Seal needed between a cabinet's floor and the removable cable plate below it. The cabinet stands outdoors and must reach IP54, and the plate is taken off when cables change, so the seal must survive being clamped again.

The plate is 422 × 222 mm with 6 mm corners. The floor's window is 360 × 165 mm, and both share one centre, which is the datum. Ten studs clamp them, at x ±66 and ±198, y ±98, and at x ±198, y 0. On each stud a steel washer, 15 mm across and 2 mm thick, sits between the two sheets and sets the gap. Both sheets are 1.5 mm steel, so the seal must not push hard enough to bow them between the studs. Quantity: 2,000 a year.

The washers fix the gap at 2 mm, so the thickness decides the squeeze. I use soft closed-cell EPDM foam, 3 mm thick: it closes by a third, enough to follow a slightly wavy sheet without a large force. EPDM stands weather, and closed cells don't soak up water.

The gasket is one ring with the plate's outline and the window's opening, so it has no joints to leak. It is cut on a steel-rule die, a cheap tool that suits flat foam. The holes are 15.5 mm, which clears the washers by 0.25 mm all round; foam caught under a washer would spoil the gap. Outside each hole at least 5.25 mm of foam is left, and more on the window's side, so the ring doesn't tear when it is handled. Corners are rounded, 6 mm outside and 3 mm inside.

The model, in OpenSCAD:

```openscad
// Plate gasket.

$fn = 96;

FOAM = 3;
STOP_D = 15;
PLATE = [422, 222];
PLATE_WINDOW = [360, 165];
PLATE_STUDS = [396, 196];

// Places round the edge of a rectangle.
function grid(size, columns = 2, rows = 2) = [
    for (i = [0 : columns - 1], j = [0 : rows - 1])
        let (u = i / (columns - 1) - 0.5, v = j / (rows - 1) - 0.5)
            if (abs(u) == 0.5 || abs(v) == 0.5) [u * size[0], v * size[1]]
];

PLATE_STUD_AT = grid(PLATE_STUDS, 4, 3);
outside = PLATE;
inside = PLATE_WINDOW;
thickness = FOAM;
studs = PLATE_STUD_AT;

module rounded_rect(size, r) {
    offset(r = r) offset(delta = -r) square(size, center = true);
}

module window() {
    rounded_rect(inside, 3);
}

module foam() {
    linear_extrude(height = thickness)
        difference() {
            rounded_rect(outside, 6);
            window();
            for (p = studs)
                translate(p) circle(r = STOP_D / 2 + 0.25);
        }
}

foam();
```
